Design the bracket that holds the hinge pin of a sprung wheel arm on a small indoor robot.

The datum is on the base plate's top face, under the pin's middle, with y along the pin. The pin is 12 mm in diameter, lies 26 mm above the plate, and is kept by clips 77 mm apart outside the bracket. The arm's hub measures 67.2 mm over its thrust faces and wants about 0.4 mm of play at each end. Its eye, a 5 mm plate at the pin's middle, has an 18 mm radius and swings a few degrees. Over the M8 positions the hub is a tube 22 mm in diameter.

The base plate offers two M8 positions at y = ±16 and two 4 mm m6 dowels at (14, 22) and (-14, -22). Between bracket and plate the dowels' spacing scatters by ±0.11 mm. A deck lies 56 mm above the plate. The wheel, outboard of the bracket, puts up to 133 N of drive force and, at full bump, a 21 N m couple across the pin. Expect damp. We build 60 a year.

The couple is best taken by two legs, one at each end of the hub. A U bent from 4 mm laser-cut steel gives both legs and the foot in one piece, with no welding and no press tool for 60 a year. Zinc plating handles the damp.

The legs stand 68 mm apart inside, which leaves the 0.4 mm at each end, and 76 mm outside, which fits between the clips. Over their 72 mm spacing the 21 N m becomes about 290 N a leg, little for a leg 44 mm wide. The foot's top is 22 mm below the pin, so the eye clears it by 4 mm. The M8 cap heads, 8 mm high, stand on either side of the eye and clear the hub's tube by 3 mm. The legs rise to 42 mm and have rounded corners.

Two round dowel holes would bind, because the scatter is far more than the fit allows. One hole is round and places the stand. The other is a 6 x 4.1 mm slot that points at it and only stops rotation.

CAD program (CadQuery, mm):

```python
"""Pivot stand. A U along its own x; the pin runs along its own y."""

from math import atan2, degrees
import cadquery as cq

LEFT, RIGHT = 1, -1
SIDES = (LEFT, RIGHT)
CLEAR = {3: 3.4, 4: 4.5, 5: 5.5, 6: 6.6, 8: 9, 10: 11}
PLATE = 4
BASE_Z = 70
PIVOT_Z = 100
PIVOT_D = 12
STAND_GAP, STAND_W, STAND_BOLTS, STAND_H = 68, 44, 32, 42
STAND_DOWELS, DOWEL_D = [(14, 22), (-14, -22)], 4  # ISO 2338, m6 in H7
STAND_SLOT = (6, 4.1)  # length and width, for the stand's second dowel


def channel(length, width, height, t, r):
    """A bent U across x, standing on z = 0 and open upward."""
    outer = (
        cq.Workplane("XY")
        .box(length, width, height, centered=(True, True, False))
        .edges("|X and <Z")
        .fillet(r + t)
    )
    inner = (
        cq.Workplane("XY", origin=(0, 0, t))
        .box(length, width - 2 * t, height, centered=(True, True, False))
        .edges("|X and <Z")
        .fillet(r)
    )
    return outer.cut(inner)


def stand_slot():
    """It points at the round dowel hole: that one places the stand, and the slot only keeps it from turning."""
    (x0, y0), (x1, y1) = STAND_DOWELS
    return (
        cq.Workplane("XY")
        .center(x1, y1)
        .slot2D(*STAND_SLOT, angle=degrees(atan2(y0 - y1, x0 - x1)))
        .extrude(PLATE)
    )


bolts = (
    cq.Workplane("XY")
    .pushPoints([(0, s * STAND_BOLTS / 2) for s in SIDES])
    .circle(CLEAR[8] / 2)
    .extrude(PLATE)
)
dowel = cq.Workplane("XY").pushPoints(STAND_DOWELS[:1]).circle(DOWEL_D / 2).extrude(PLATE)
pivot = (
    cq.Workplane("XZ")
    .center(0, PIVOT_Z - BASE_Z - PLATE)
    .circle(PIVOT_D / 2)
    .extrude(STAND_GAP, both=True)
)

result = (
    channel(STAND_W, STAND_GAP + 2 * PLATE, STAND_H, PLATE, PLATE)
    .edges("|Y and >Z")
    .fillet(10)
    .cut(bolts)
    .cut(dowel)
    .cut(stand_slot())
    .cut(pivot)
)
```
